The oil gauge on our transformer is a green painted aluminium tube, 44 across, with a small window through which a blue or red flag shows. We want a frame round that window, so that the eye finds it at once.

Take the window's centre as the datum. The opening is 23 wide and 22 high, measured straight across, with 2.5 corner radii. The tube ends 61.5 above. The frame sits on the tube's curved outside and must not cover any of the opening from the front, and should hide little of it from the side.

It carries nothing but itself. It stands in full sun, rain and frost, in air up to 40 °C, on a tube that the oil warms. It should last as long as the gauge, with no attention. Quantity: 500 a year.

Sunlight is the main enemy, so the frame is ASA, which keeps its colour outdoors; white stands out from the green tube. ASA softens near 100 °C. The frame is unloaded, but its hold on the warm tube is to be tested.

The opening repeats the window, 23 x 22 with 2.5 corners. Round it runs a border 3 wide, which makes 29 x 28 outside. The frame is about 2 thick, so at a 45° view it hides only about 2 more of the window.

Its back is curved to a radius of 22.05, which leaves 0.05 for epoxy on the tube. Glue needs no holes in the tube, and the border gives it about 340 mm².

All side walls run straight to the front. A two-part mould without slides can therefore form the frame, and parts on the tube's curve. The gate is at the upper edge.

The part in OpenSCAD (millimetres):

```openscad
// Window bezel. The origin is on the tube's axis, level with the window's centre; the front faces -y, and z is up.

$fn = 96;

GLUE_GAP = 0.05;
GAUGE_D = 44;
WINDOW_W = 23;
WINDOW_H = 22;
WINDOW_R = 2.5;
BEZEL_W = 3;
BEZEL_T = 2;

eps = 0.01;

module window(margin) {
    r = WINDOW_R + margin / 2;
    offset(r = r)
        square([WINDOW_W + 2 * margin - 2 * r, WINDOW_H + 2 * margin - 2 * r], center = true);
}

module gauge_shell() {
    difference() {
        cylinder(h = 2 * WINDOW_H, r = GAUGE_D / 2 + BEZEL_T, center = true, $fn = 360);
        cylinder(h = 2 * WINDOW_H + 2 * eps, r = GAUGE_D / 2 + GLUE_GAP, center = true, $fn = 360);
    }
}

intersection() {
    rotate([90, 0, 0])
        linear_extrude(GAUGE_D)
            difference() {
                window(BEZEL_W);
                window(0);
            }
    gauge_shell();
}
```
